- Four of these hold a light top plate 37 mm above the centre plate of a small quadcopter, with the circuit boards between them.
- They stand on a 32 mm square. The boards are 27 mm square on the same centre and must not touch them.
- An M3 screw enters each end on the axis: 5 mm deep from below, 5.5 mm from above. Each is tightened to 1,330 N.
- The lower end rests on a round lug of 3.5 mm radius, and the upper end under a similar one.
- Rain, wet grass and crashes.
- 480 a year.

The board's corner limits the diameter: it lies 3.5 mm from the post's axis. A 5.5 mm round bar leaves 0.8 mm of air there and 1.25 mm of wall round an M3 thread.

The clamp load bears on about 10 mm² at each end, after the chamfers on the post and round a 3.2 mm screw hole in the lug, so the pressure is 1,330 / 10.2 = 130 MPa. 6061-T6 yields at more than twice that and machines well, so nothing stronger is needed.

The post is sawn from bar, faced to 37 mm, drilled and tapped. A 2.5 mm core hole runs right through, which saves weight. Each end is tapped 8 mm deep, so the deeper screw still has 2.5 mm in hand. The mouths are countersunk to 3.4 mm to start the screws, and the outer edges have a 0.2 mm chamfer. The post is left bare, as 6061-T6 resists damp well.

The model, in CadQuery:

```python
"""Standoff."""

import cadquery as cq

M3 = 3
POST_D, POST_L = 5.5, 37
POST_EDGE = 0.2
TAP_DEPTH, CORE_D, MOUTH_D = 8, 2.5, 3.4  # the core hole runs through

tap = (
    cq.Workplane("XZ")
    .polyline([(0, 0), (MOUTH_D / 2, 0), (M3 / 2, (MOUTH_D - M3) / 2), (M3 / 2, TAP_DEPTH), (0, TAP_DEPTH)])
    .close()
    .revolve(360, (0, 0, 0), (0, 1, 0))
)

post = (
    cq.Workplane("XY")
    .circle(POST_D / 2)
    .extrude(POST_L)
    .faces("<Z or >Z")
    .edges()
    .chamfer(POST_EDGE)
    .cut(tap)
    .cut(tap.mirror("XY", (0, 0, POST_L / 2)))
    .cut(cq.Workplane("XY").circle(CORE_D / 2).extrude(POST_L))
)

result = post
```
